A small air distributor rides on a sliding steel carriage and needs something upright to be screwed against.

- The distributor stands on the carriage's flat top. It is 44 mm long, 25 mm thick and 40 mm high.
- It has two 5.5 mm through holes, 26 mm apart and 8 mm above the carriage. M5 x 30 screws come through its 25 mm thickness.
- With valves and fittings it weighs about 0.4 kg, and its hoses tug at it when the carriage is moved.
- The carriage is mild steel with a 4 mm wall, zinc plated when complete. It must not be pierced.
- 120 a year.

I weld an upright plate to the carriage, which leaves its wall whole. It is laser-cut from 6 mm S235, as wide as the distributor at 44 mm, so the block is backed along its whole length and the weld is as long as it can be. The weld runs along the plate's back only: a bead in the front corner would hold the square-edged block off the plate and the carriage.

The M5 x 30 screws come 5 mm out of the block, and 6 mm of plate gives them thread over all of that. At 18 mm high, the plate leaves 10 mm above the screws' centres. The top corners are rounded by 4 mm.

The two holes, 26 mm apart and 8 mm up, are drilled and tapped after welding, so that heat does not shift them against the carriage's top.

CAD program (FreeCAD, mm):

```python
"""Manifold lug, drawn lying flat: y runs up from the carriage's top, and the distributor bears on the face at z = 0."""

import FreeCAD as App
import Part
from FreeCAD import Vector

SIDES = (-1, 1)
M5 = 5
LUG_T, LUG_H = 6, 18
MANIFOLD_SCREW_Z = 8
BAR_MANIFOLD_L, BAR_MANIFOLD_SCREWS = 44, 26

LUG_HOLES = [Part.makeCylinder(M5 / 2, LUG_T, Vector(s * BAR_MANIFOLD_SCREWS / 2, MANIFOLD_SCREW_Z, 0)) for s in SIDES]

lug = Part.makeBox(BAR_MANIFOLD_L, LUG_H, LUG_T, Vector(-BAR_MANIFOLD_L / 2, 0, 0))
corners = [e for e in lug.Edges
           if abs(e.CenterOfMass.y - LUG_H) < 1e-6 and abs(e.CenterOfMass.z - LUG_T / 2) < 1e-6]
lug = lug.makeFillet(4, corners)
lug = lug.cut(LUG_HOLES)

result = lug
Part.show(result)
```
